- Horizontal length of the outer seal on a −80 °C freezer's door; one runs along the top and one along the bottom.
- Datum: the outer edge of the door's 1,110 mm wide plastic frame. The seal's groove is centred 27.5 mm in. Its mouth is 4 mm wide and 2 mm deep, then it opens to 9 mm wide, 8 mm deep in all.
- A second seal begins 54 mm in. At the corners this seal must join the upright lengths without a gap.
- Shut, it presses on a flat plastic face 11 mm from the door's frame.
- One hand closes the door through a lever with at most 100 N. The latch's cam turns this into about 1,060 N at the door's free edge, and the hinges carry as much again. All the seals together are 9,664 mm long, so each may push back with no more than about 0.22 N/mm.
- Frost may stick it to the face, and opening must not pull it out.
- Room air to 32 °C outside, freezing air inside.
- 3,000 a year.

Sealing softly matters most here, because every newton per millimetre returns to the hand on the lever. The gasket is extruded in phenyl silicone of 45 Shore A, which stays flexible in the cold, and cut at 45° so that its corners can be vulcanised to the uprights.

It stands 14 mm high in the 11 mm gap, a squeeze of 3 mm. Solid rubber would push back far too hard, so it has four hollow ribs with 0.8 mm walls that fold. The valleys between them are 9 mm high and stay 2 mm clear of the face, so only the rounded crests touch. They make four sealing lines one behind another. The 0.22 N/mm is an estimate, to be measured on the first extrusion.

Without vents, the vulcanised corners would shut the ribs' air in. The squeeze takes about 17 of each chamber's 115 mm², which would raise the pressure by up to 0.018 N/mm². On four crests pressed about 4 mm wide that would add some 0.28 N/mm, more than the whole allowance. So the seal has four 3 mm holes, 300 mm apart, 5 mm above the base and 43 mm deep from its outer edge. They open all four chambers to the room and leave the innermost wall whole. A sharpened tube cuts them before the corners are joined. The uprights' designer is asked for the same holes, also every 300 mm.

The gasket is 51 mm wide and ends 1 mm before the next seal. Its base is 1.6 mm thick, twice the rib walls, and carries a foot with a 6 mm barb. The barb snaps through the 4 mm mouth and holds when frost pulls on the crests.

The part in FreeCAD (millimetres):

```python
"""Outer gasket rail."""

import FreeCAD as App
import Part
from FreeCAD import Vector

WIDTH = 1110
GASKET_W, GASKET_H, GASKET_RIBS, GROOVES = 51, 14, 4, (27.5, 79.5)
GASKET_T = 0.8
VENT_D, VENT_DEEP, VENT_UP, VENT_X = 3, 43, 5, (-450, -150, 150, 450)  # depth from the outer edge, height above the base
BOTH = (-1, 1)


def prism(points, direction):
    """The closed polygon through the points, extruded along direction."""
    return Part.Face(Part.makePolygon(points + points[:1])).extrude(direction)


def mitred(outline, length, holes, r):
    """A profile along x with both ends at 45 degrees; its y runs in from the frame's outer edge."""
    along = Vector(length, 0, 0)
    bar = prism([Vector(-length / 2, y, z) for y, z in outline], along)
    bottom = min(z for y, z in outline)
    edges = [e for e in bar.Edges if abs(e.CenterOfMass.z - bottom) < 1e-4 and abs(e.Length - length) < 1e-4]
    bar = bar.makeFillet(r, edges)
    bar = bar.cut([prism([Vector(-length / 2, y, z) for y, z in hole], along) for hole in holes])
    # The 45 degree planes of both ends meet at y = length / 2
    corners = [(-length / 2, 0), (length / 2, 0), (0, length / 2)]
    return bar.common(prism([Vector(x, y, -length / 2) for x, y in corners], Vector(0, 0, length)))


groove = GROOVES[0]
length = WIDTH

pitch, valley = (GASKET_W - GASKET_T) / GASKET_RIBS, 5 - GASKET_H
ribs = [groove + (k - (GASKET_RIBS - 1) / 2) * pitch for k in range(GASKET_RIBS)]
crests = [p for c in ribs for p in ((c - 2, -GASKET_H), (c + 2, -GASKET_H), (c + pitch / 2, valley))][:-1]
half = [((pitch - GASKET_T) / 2, -1.6), ((pitch - GASKET_T) / 2, valley + GASKET_T), (2 - GASKET_T / 2, GASKET_T - GASKET_H)]
foot = [(groove + u, v) for u, v in ((2, 0), (2, 2), (3, 2), (0.8, 7), (-0.8, 7), (-3, 2), (-2, 2), (-2, 0))]
chambers = [[(c + s * u, v) for s in BOTH for u, v in half[::-s]] for c in ribs]

result = mitred([(groove - GASKET_W / 2, 0), (groove - GASKET_W / 2, valley), *crests, (groove + GASKET_W / 2, valley), (groove + GASKET_W / 2, 0), *foot], length, chambers, 2)
# Vents open all four chambers to the room and end short of the innermost wall; each tool starts 1 mm outside
edge = groove - GASKET_W / 2
result = result.cut([Part.makeCylinder(VENT_D / 2, VENT_DEEP + 1, Vector(x, edge - 1, -VENT_UP), Vector(0, 1, 0)) for x in VENT_X])
Part.show(result)
```
